The head of a scrubbing robot needs a housing round its 10 litre water tank, computer and sensors, on an aluminium plate with M4 threads at (±169, ±121) and (±121, ±169) mm, x right and y forward from its centre; a 3 mm neck ring lies between, and a cover 404 mm square goes on 154 mm above the plate. The tank, 300 × 280 mm, stands at y −32 over a plate with windows between x 14 and 94 on either side, steel frame walls rise from the plate at x ±156 from y −112 to 40, and a push handle turns in 50 mm wide pivots through both sides at y −133, 111 mm up, loading the frame only. The front takes a dark window, which starts 22 mm up and reaches round the sides to y −11, the sides and back take ultrasonic sensors with 40 × 22 mm bodies, the rear a refill port 117 mm up, screws below at (±153, 107), (±107, 153), (±160, 58) and (±105, 108) must be reached from above, and 1,000 are needed a year. A bracket for computer and camera, 160 mm wide, stands on the plate from y 140 to 166. The tank's outlet at (115, −35), cables at (±98, 136) and a drain hose at (−134, 100) pass through the plate, which also has a 9 mm hole at its centre to clear the mark of a moulding's gate.

One ABS moulding makes floor and walls, 3 mm thick. The sides lean out 3 in 100 toward the top, which also frees them from the mould.

The neck ring holds the floor 3 mm above the plate, so a full tank would sag it. Three ribs under the floor, 250 mm long at x 0 and ±99, stand on the plate's solid strips and pass the weight down. Slots let the frame through, so handle loads never reach the plastic.

The sides swell into 57 mm bosses round the handle's pivots, with holes that widen outward from 51.9 to 52.7 mm. Slides in the mould form these, the sensor openings, three vents a side and the 36 mm refill hole. The front is open for the window.

Holes of 8 and 12 mm in the floor let a driver reach the screws below. The eight 4.5 mm fixing holes are moulded up to 416 mm apart, so some shells may need easing.

The part in CadQuery (millimetres):

```python
"""Head shell. x and y start at the plate's centre, z at the ground under the robot: the plate's top lies at z = 434.76."""

from math import atan, cos, degrees, radians, sin

import cadquery as cq

SIDES = (1, -1)  # right, left
FAR = 900  # beyond everything, for cuts that run right through
THICK = 4.76
WALL, DRAFT, FINE_DRAFT = 3, 1, 0.6  # mouldings
CLEAR = {3: 3.4, 4: 4.5, 5: 5.5, 6: 6.6}  # clearance holes
STRAIGHT = 80
MID_Z1 = 430
SEAM_LEAN = 0.01
HEAD_Z1, HEAD_HALF, HEAD_SLOPE = 589, 199.5, 0.03
VISOR_Y = -11
VISOR_Z0 = 457
SONAR_BODY = (40, 22)
SONAR_Z = 479
SONAR_Y = -50
VENT_Y, VENT_Z, VENT_PITCH, VENT = -56, 563, 8, (36, 4)
REFILL_Z = 552
REFILL_HOLE = 36
PIVOT_Y = -133
PIVOT_Z = 546
BOSS_X = 202.5
BOSS_D = 57
BOSS_BLEND = 6
KNUCKLE_D = 50
PANEL_Y = 121.6
HEAD_PLATE_Z1 = MID_Z1 + THICK
HEAD_Z0 = HEAD_PLATE_Z1 + WALL
HEAD_FLOOR_Z = HEAD_Z0 + WALL
HEAD_RIBS, HEAD_RIB_L, HEAD_GATE_D = (-99, 0, 99), 250, 8
CHEEK_X, CHEEK_Y0, CHEEK_Y1, CHEEK_FOOT = 156, -112, 40, 22
CAMERA_BRACKET_Y, CAMERA_BRACKET_W = 166, 160
CLEAN_Y = -32
OUTLET_AT = (115, -35)
HEAD_DRAIN_AT = (-134, 100)
DRAIN_HOLE = 16
HEAD_CABLE_HOLES = [(s * 98, 136) for s in SIDES]
HEAD_HOLE = 24


def head_half(z):
    return HEAD_HALF - (HEAD_Z1 - z) * HEAD_SLOPE


def polar(r, angle):
    return r * cos(radians(angle)), r * sin(radians(angle))


def on_corners(half, angles):
    """Points on the plan's corner arcs, right and left; positive angles lie in front."""
    return [
        (s * (STRAIGHT + x), y + (STRAIGHT if y > 0 else -STRAIGHT))
        for s in SIDES
        for x, y in (polar(half - STRAIGHT, a) for a in angles)
    ]


def both(*points):
    return [(s * x, y) for s in SIDES for x, y in points]


PANEL_TOP_SCREWS = both((105, PANEL_Y - 14))
HEAD_SCREWS = on_corners(178, (25, 65, -25, -65))
FRONT_SCREWS = on_corners(158, (20, 70)) + both((160, 58))


def tier(half, z0):
    """The rounded plan of the given half width at z0, widening up to the head's top."""
    plan = cq.Sketch().rect(2 * half, 2 * half).vertices().fillet(half - STRAIGHT)
    return (
        cq.Workplane("XY", origin=(0, 0, z0))
        .placeSketch(plan)
        .extrude(HEAD_Z1 - z0, taper=-degrees(atan(HEAD_SLOPE)))
    )


shell = tier(head_half(HEAD_Z0), HEAD_Z0).faces("<Z").edges().fillet(2.5)

# pivot bosses
flare_profile = (
    cq.Sketch()
    .polygon(
        [
            (150, 0),
            (BOSS_X, 0),
            (BOSS_X, BOSS_D / 2),
            (190, (BOSS_D + 1) / 2),
            (150, (BOSS_D + 9) / 2),
            (150, 0),
        ]
    )
    .vertices(cq.selectors.NearestToPointSelector((190, (BOSS_D + 1) / 2, 0)))
    .fillet(40)
    .reset()
    .vertices(cq.selectors.NearestToPointSelector((BOSS_X, BOSS_D / 2, 0)))
    .fillet(1)
    .reset()
)
flare = (
    cq.Workplane("XY", origin=(0, PIVOT_Y, PIVOT_Z))
    .placeSketch(flare_profile)
    .revolve(360, (0, 0, 0), (1, 0, 0))
)
shell = (
    shell.union(flare)
    .union(flare.mirror("YZ"))
    .edges("%BSPLINE")
    .filter(lambda e: abs(e.Center().z - PIVOT_Z) < BOSS_D / 2 + 2)
    .fillet(BOSS_BLEND)
)

# room inside, and the visor's place in front
head_room = tier(head_half(HEAD_FLOOR_Z) - WALL, HEAD_FLOOR_Z)
visor_zone = (
    cq.Workplane("YZ")
    .polyline(
        [
            (VISOR_Y + (HEAD_Z1 - VISOR_Z0) * SEAM_LEAN, VISOR_Z0),
            (FAR, VISOR_Z0),
            (FAR, HEAD_Z1),
            (VISOR_Y, HEAD_Z1),
        ]
    )
    .close()
    .extrude(FAR, both=True)
)
shell = shell.cut(head_room).cut(visor_zone)

# side windows
vents = (
    cq.Workplane("YZ")
    .pushPoints([(VENT_Y, VENT_Z + k * VENT_PITCH) for k in (-1, 0, 1)])
    .slot2D(*VENT)
    .extrude(FAR, both=True)
)
side_sonars = (
    cq.Workplane("YZ")
    .center(SONAR_Y, SONAR_Z)
    .slot2D(SONAR_BODY[0] + 1, SONAR_BODY[1] + 1)
    .extrude(FAR, both=True)
)
knuckle = (
    cq.Workplane("YZ", origin=(150, PIVOT_Y, PIVOT_Z))
    .circle((KNUCKLE_D + 1.6) / 2)
    .extrude(60, taper=-FINE_DRAFT)
)
shell = shell.cut(vents).cut(side_sonars).cut(knuckle).cut(knuckle.mirror("YZ"))

# rear windows
refill = cq.Workplane("XZ").center(0, REFILL_Z).circle(REFILL_HOLE / 2).extrude(FAR)
rear_sonar = (
    cq.Workplane("XZ")
    .center(0, SONAR_Z)
    .slot2D(SONAR_BODY[0] + 1, SONAR_BODY[1] + 1)
    .extrude(FAR)
)
shell = shell.cut(refill).cut(rear_sonar)

# they pass the full tank's weight to the head plate
ribs = (
    cq.Workplane(cq.Plane((0, CLEAN_Y, HEAD_Z0), (1, 0, 0), (0, 0, -1)))
    .pushPoints([(x, 0) for x in HEAD_RIBS])
    .rect(2.1, HEAD_RIB_L)
    .extrude(WALL, taper=DRAFT)
)
# land for the gate
gate = (
    cq.Workplane(cq.Plane((0, 0, HEAD_Z0), (1, 0, 0), (0, 0, -1)))
    .circle(HEAD_GATE_D / 2)
    .extrude(WALL, taper=DRAFT)
)
shell = shell.union(ribs).union(gate)

# the frame stands on the head plate through the floor
frame_feet = (
    cq.Sketch()
    .push([(s * (CHEEK_X - CHEEK_FOOT / 2 + 1), (CHEEK_Y0 + CHEEK_Y1) / 2) for s in SIDES])
    .rect(CHEEK_FOOT + 6, CHEEK_Y1 - CHEEK_Y0 + 4)
    .reset()
    .push([(0, CAMERA_BRACKET_Y - 13)])
    .rect(CAMERA_BRACKET_W + 4, 30)
    .reset()
    .vertices()
    .fillet(2)
    .reset()
)
floor = cq.Workplane("XY", origin=(0, 0, HEAD_Z0))
shell = shell.cut(floor.placeSketch(frame_feet).extrude(WALL))

shell = (
    shell.copyWorkplane(cq.Workplane("XY", origin=(0, 0, HEAD_Z0)))
    .pushPoints(HEAD_SCREWS)
    .circle(CLEAR[4] / 2)
    .cutBlind(WALL)
    .pushPoints([OUTLET_AT, *HEAD_CABLE_HOLES])
    .circle(HEAD_HOLE / 2)
    .cutBlind(WALL)
    # for the driver: front shell, board panel and battery come out with the head in place
    .pushPoints(FRONT_SCREWS)
    .circle(8 / 2)
    .cutBlind(WALL)
    .pushPoints(PANEL_TOP_SCREWS)
    .circle(12 / 2)
    .cutBlind(WALL)
    .pushPoints([HEAD_DRAIN_AT])
    .circle(DRAIN_HOLE / 2)
    .cutBlind(WALL)
)

result = shell
```
